Two safety sockets at up to 3,400 V face the user side by side through this part, and their plugs should go in level.

It sits in an ABS cover's 4 mm front wall, which leans back 17°. The seat is a slot shape, 70 × 31 mm at the wall's surface, narrowing inward by 18° a side. Each bought socket has a head of 14.5 mm diameter and 2.5 mm height, and an M12 neck 24 mm long with a flat 5.2 mm from its axis. A nut, 14 mm across flats, goes on behind. Plug grips are 35 mm or longer and should be partly sunk. A coloured ring, 24.5 mm outside, 21 mm bore and 2 mm thick, marks each socket on the front.

Metal of the two sockets stays 17 mm apart. A plug goes in with 25 N and must not turn its socket. More than 60 mm is free behind. 500 a year.

The face leans but the plugs run level, so I join a tilted plate and two level wells in one moulding of ABS V0. ABS also cements to the cover with solvent. The plate's edge follows the 18° seat: 17° for the lean and 1° of draft, so it slides in level and wedges home.

The sockets stand 40 mm apart. Their nuts measure 16.2 mm over corners, so 23.8 mm stays between them; at 30 mm it would be 13.8 mm, too little.

The plate's front lies 0.8 mm below the wall's surface. Counted from that surface, each well is 23.5 mm deep on its axis, which puts the socket's face 21 mm in. A 35 mm grip then stands out 14 mm for the fingers. The wells taper 4° a side, from about 21 mm at the mouth to 17.6 mm at the floor, and have 1.8 mm walls. The 2 mm floor has a 12.2 mm hole with a flat 5.3 mm from the axis, which keeps the socket from turning. Recesses 0.5 mm deep centre the rings.

The part in CadQuery (millimetres):

```python
"""Socket block.

The origin is on the wall's surface, midway between the wells.
Z runs level, out towards the user; Y runs up.
"""

from math import cos, radians, sin, tan
import cadquery as cq

WALL = 4
TILT = 17
PLAY = 0.4
SUNK = 0.8
BLOCK_W, BLOCK_H, BLOCK_T, BLOCK_TAPER = 70, 31, 2.2, TILT + 1
WELL_X, WELL_D, WELL_DEEP, WELL_WALL, WELL_FLOOR, WELL_TAPER = 20, 21.4, 23.5, 1.8, 2, 4
RING_D = 24.5
RING_SEAT = 0.5
RINGS = [(s * WELL_X, (SUNK + RING_SEAT) * tan(radians(TILT))) for s in (-1, 1)]
SOCKET_FLAT = 5.2  # from the axis; it keeps the socket from turning

front = cq.Plane(
    origin=(0, 0, 0),
    xDir=(1, 0, 0),
    normal=(0, sin(radians(TILT)), cos(radians(TILT))),
)


def well_bores():
    bores = (
        cq.Workplane("XY")
        .workplane(offset=WALL)
        .rarray(2 * WELL_X, 1, 2, 1)
        .circle(WELL_D / 2)
        .extrude(-WALL - WELL_DEEP, taper=WELL_TAPER)
    )
    # seats that centre the rings
    seats = (
        cq.Workplane(front)
        .workplane(offset=-SUNK - RING_SEAT)
        .pushPoints(RINGS)
        .circle((RING_D + PLAY) / 2)
    )
    for wire in seats.vals():
        face = cq.Face.makeFromWires(wire)
        seat = cq.Solid.extrudeLinear(face, cq.Vector(0, 0, WALL))
        bores = bores.union(cq.Workplane(obj=seat))
    return bores


block = cq.Workplane(front).slot2D(BLOCK_W, BLOCK_H).extrude(-SUNK - BLOCK_T, taper=BLOCK_TAPER)
wells = (
    cq.Workplane("XY")
    .workplane(offset=WALL)
    .rarray(2 * WELL_X, 1, 2, 1)
    .circle(WELL_D / 2 + WELL_WALL)
    .extrude(-WALL - WELL_DEEP - WELL_FLOOR, taper=WELL_TAPER)
)
above_front = (
    cq.Workplane(front)
    .workplane(offset=-SUNK)
    .rect(2 * BLOCK_W, 2 * BLOCK_W)
    .extrude(BLOCK_H)
)
sockets = (
    cq.Workplane("XY")
    .workplane(offset=-WELL_DEEP)
    .rarray(2 * WELL_X, 1, 2, 1)
    .circle(12.2 / 2)
    .extrude(-WELL_FLOOR)
    .intersect(
        cq.Workplane("XY")
        .box(2 * BLOCK_W, BLOCK_H, 4 * WELL_DEEP, centered=(True, False, True))
        .translate((0, -SOCKET_FLAT - 0.1, 0))
    )
)

result = block.union(wells).cut(above_front).cut(well_bores()).cut(sockets)
```
